- Joins a conveyor's side channel to one of its four legs. The legs come off for transport.
- Datum: underside of the channel's lower flange, and the leg's outer face.
- The flange reaches from 25 mm inside the leg's face to 8 mm outside it. The channel's web stands at its inner edge.
- The leg is a 60 mm square tube whose top ends 12 mm below the datum. It has M8 nuts inside, 39 and 89 mm below the datum.
- Loads per leg: 700 N down, and 125 N along the conveyor at the foot, 444 mm below the datum, when someone leans on it.
- Indoors, beside a packing line.
- 160 a year.

The leg's top doesn't reach the channel, so this piece carries everything. It is an angle folded from 4 mm S235: one face lies on the leg's outside, the other under the channel's flange.

The weight comes down the web, about 25 mm from the upright face. That bends the fold with 700 x 25.5 = 17.9 N m. Over 76 mm of width the stress is 88 MPa, which is why the top is that wide. Lower down there is less to carry, and the face tapers to 48 mm.

The push along the conveyor turns the leg about its two screws. It gives 125 x 380 = 48 N m, or 950 N on each M8 at 50 mm spacing, which clamping alone can hold.

The top face is 30 mm deep and gives a long weld to the channel. Only the leg is screwed, through two 9 mm holes, so it can be taken off. Its top stays 4 mm clear of the fold.

The part in build123d (millimetres):

```python
"""Leg cheek. Joins a leg to the channel above it; x = 0 is the leg's outer face, and z = 0 the floor, 444 below the underside of the channel's flange."""

from build123d import *

CUT = Mode.SUBTRACT
CLEAR = {3: 3.4, 4: 4.5, 5: 5.5, 6: 6.6, 8: 9, 10: 11, 12: 13.5, 16: 18}


def grid(xs, ys):
    return [(x, y) for x in xs for y in ys]


def both(value):
    return (-value, value)


def folded(points, thickness, radii=None):
    """The section of a folded sheet: points is one face, the metal lies to its left; inner radii are one thickness unless given."""
    points = [Vector(*p) for p in points]
    ways = [(b - a).normalized() for a, b in zip(points, points[1:])]
    lefts = [Vector(-w.Y, w.X) for w in ways]
    mitres = [lefts[0], *((a + b) / (1 + a.dot(b)) for a, b in zip(lefts, lefts[1:])), lefts[-1]]
    other = [p + m * thickness for p, m in zip(points, mitres)]
    face = Face(Wire.make_polygon(points + other[::-1]))
    for k, radius in enumerate(radii or [thickness] * (len(points) - 2), 1):
        inside, outside = (other[k], points[k]) if ways[k - 1].cross(ways[k]).Z > 0 else (points[k], other[k])
        for corner, r in ((inside, radius), (outside, radius + thickness)):
            face = face.fillet_2d(r, [min(face.vertices(), key=lambda v: (Vector(v) - corner).length)])
    return face


def swept(section, plane, start, end):
    """A section that lies in a plane, drawn out along the plane's normal."""
    return Solid.extrude(plane.offset(start) * section, plane.z_dir * (end - start))


BED_LOW = 444
CHEEK_T, CHEEK_LOW, CHEEK_TOP_W, CHEEK_LOW_W, CHEEK_SCREWS = 4, 335, 76, 48, (355, 405)

t, bend = CHEEK_T, BED_LOW - 3 * CHEEK_T
with BuildPart() as cheek:
    with BuildSketch(Plane.YZ):
        Polygon((-CHEEK_LOW_W / 2, CHEEK_LOW), (CHEEK_LOW_W / 2, CHEEK_LOW), (CHEEK_TOP_W / 2, bend), (-CHEEK_TOP_W / 2, bend), align=None)
        with Locations(*grid([0], CHEEK_SCREWS)):
            Circle(CLEAR[8] / 2, mode=CUT)
    extrude(amount=t)
    add(swept(folded([(t, bend), (t, BED_LOW), (-26, BED_LOW)], t), Plane.XZ, *both(CHEEK_TOP_W / 2)))

result = cheek.part
```
